A short pipe carries gas from a vacuum flange to the pumping line. Measure everything along its axis from the flange's sealing face.

The flange is stainless 304, with a 70 mm bore. Its socket is 75.6 mm across, with the floor at 6 mm, the mouth at 10 mm and an R0.5 corner at the floor. The pipe stands on that floor and is joined to the flange for good, with a leak-tight seam on the vacuum side. At 100 mm it is butt-welded to stainless pipe of 76.1 x 2.9 mm.

Clamps stand round the pipe from 10 to 19.9 mm, 38.5 mm from the axis, and mustn't touch it. They can slip 0.2 mm further in before the flange's rim stops them. Stock pipe varies from 75.5 to 76.7 mm outside.

Inside is high vacuum or gas at up to 1.5 bar above atmosphere. The joint is baked at 150 °C. Plan for 1,000 a year.

Stock tube in stainless steel 304, 76.1 x 2.9 mm, matches the pumping line and welds to the flange. It is sawn and faced to 94 mm, from the socket's floor to the line.

Raw tube varies too much for the socket. One end is therefore turned to 75.4 mm, which cleans up even the smallest stock and leaves 0.2 mm of play. The turned length is 15 mm against a socket 4 mm deep, so the tube lands on the floor and not on its shoulder. A 0.6 mm outside chamfer clears the socket's R0.5 corner. The inside edge stays square, to leave no gap at the weld.

The turned wall is still 2.55 mm thick. A purge at 1.5 bar stresses it by about 0.15 x 37/2.55 = 2.2 MPa, so pressure doesn't govern. The clamps set the turned length. With only 4.5 mm turned, for the socket alone, the largest stock would clear them by just 0.15 mm. A clamp that has slipped in by 0.2 mm would be 0.05 mm too close, and the tube's play in the socket can add 0.1 mm. At 15 mm, the turned length ends at 21 mm, above the clamps, and leaves them 38.5 - 37.7 = 0.8 mm, or 0.8 - 0.2 - 0.1 = 0.5 mm at worst. The free end is only deburred, by 0.2 mm.

CAD program (CadQuery, mm):

```python
"""Tube. Z = 0 is its end on the socket's floor, 6 mm above the flange's sealing face."""

import cadquery as cq

FINE_EDGE = 0.2  # break on the free end's two edges
SOCKET_D, SOCKET_FLOOR = 75.6, 6  # fits the tube's turned end, not its raw outside
TUBE_D, TUBE_WALL = 76.1, 2.9
SPOOL_L = 100  # seal face to the tube's end
TUBE_L = SPOOL_L - SOCKET_FLOOR
SPIGOT_D, SPIGOT_L = SOCKET_D - 0.2, 15  # cleans up on any tube of EN ISO 1127 class D3, and ends above the clamps
SPIGOT_CHAMFER = 0.6  # clears the socket's corner

outside, spigot, bore = TUBE_D / 2, SPIGOT_D / 2, TUBE_D / 2 - TUBE_WALL
tube = (
    cq.Workplane("XZ")
    .polyline([
        (bore, 0), (spigot, 0), (spigot, SPIGOT_L), (outside, SPIGOT_L + outside - spigot), (outside, TUBE_L),
        (bore, TUBE_L),
    ])
    .close()
    .revolve(360, (0, 0, 0), (0, 1, 0))
)
# The bore's edge at the weld stays square
tube = tube.faces("<Z").edges(cq.selectors.RadiusNthSelector(-1)).chamfer(SPIGOT_CHAMFER)
tube = tube.faces(">Z").edges().chamfer(FINE_EDGE)

result = tube
```
